A model satellite is built up from five flat layers on an arm. This is the second and the fourth layer, between a small cap and the wide wing plate in the middle. The datum is the centre of the arm's tenon, y along the satellite.

- Tenon: 4.5 mm in x, 2.8 mm in y. It is 14 mm long, shared equally by the five layers.
- Cap: 14 mm wide at most, from y = -9.5 to 16.5.
- Wing plate's hull: 12 mm wide at the nose, 23 mm in the middle, from y = -24.5 to 18.5.
- The stack should step in from hull to cap, so that it looks rounded.
- Stay within 28 mm of the tenon.
- Keep it light, as it hangs far out on a weakly driven rotor.
- Pressed on by hand, no glue. 40,000 a year.

Five equal layers on a 14 mm tenon make each one 2.8 mm, so this is a single sheet of plywood, cut by laser. It weighs about 1 g.

The outline lies mostly between its neighbours. It is 17 mm wide in the middle, so the stack steps in by 3 mm a side from the hull and by another 1.5 mm to the cap. The nose is 8 mm wide, against the hull's 12 mm, with its corners rounded to R1. At the tail the body narrows to 10 mm and ends at y = 19, just past the hull. That makes it 43 mm long.

The mortise is 4.42 × 2.72 mm, 0.08 mm under the tenon each way, so the layer holds by friction. The outline is symmetrical about y, so one shape serves both places, with either face up.

CAD program (OpenSCAD, mm):

```openscad
// Satellite body.

$fn = 96;

PLY = 2.8;  // poplar sheet of a nominal 3, as sanded
SHEET = PLY;  // as measured, in classes of 0.05: the slots' width and the tabs' length follow it, and no other fit does
GRIP = 0.08;
SLOT = SHEET - GRIP;
TENON = 4.5;
SAT_BODY = [[4, -24], [4, -10], [8.5, -2], [8.5, 13], [5, 16], [5, 19]];
SAT_NOSE_R = 1;

function both_sides(half) = concat(
    half,
    [for (i = [len(half) - 1 : -1 : 0]) [-half[i][0], half[i][1]]]
);

// quarter round in a lower right corner
function nose_arc(corner, r) = [
    for (a = [-90 : 360 / $fn : 0])
        corner + r * [cos(a) - 1, sin(a) + 1]
];

module outline() {
    half = concat(
        nose_arc(SAT_BODY[0], SAT_NOSE_R),
        [for (i = [1 : len(SAT_BODY) - 1]) SAT_BODY[i]]
    );
    difference() {
        polygon(both_sides(half));
        square([TENON - GRIP, SLOT], center = true);
    }
}

module body() {
    linear_extrude(height = PLY)
        outline();
}

body();
```
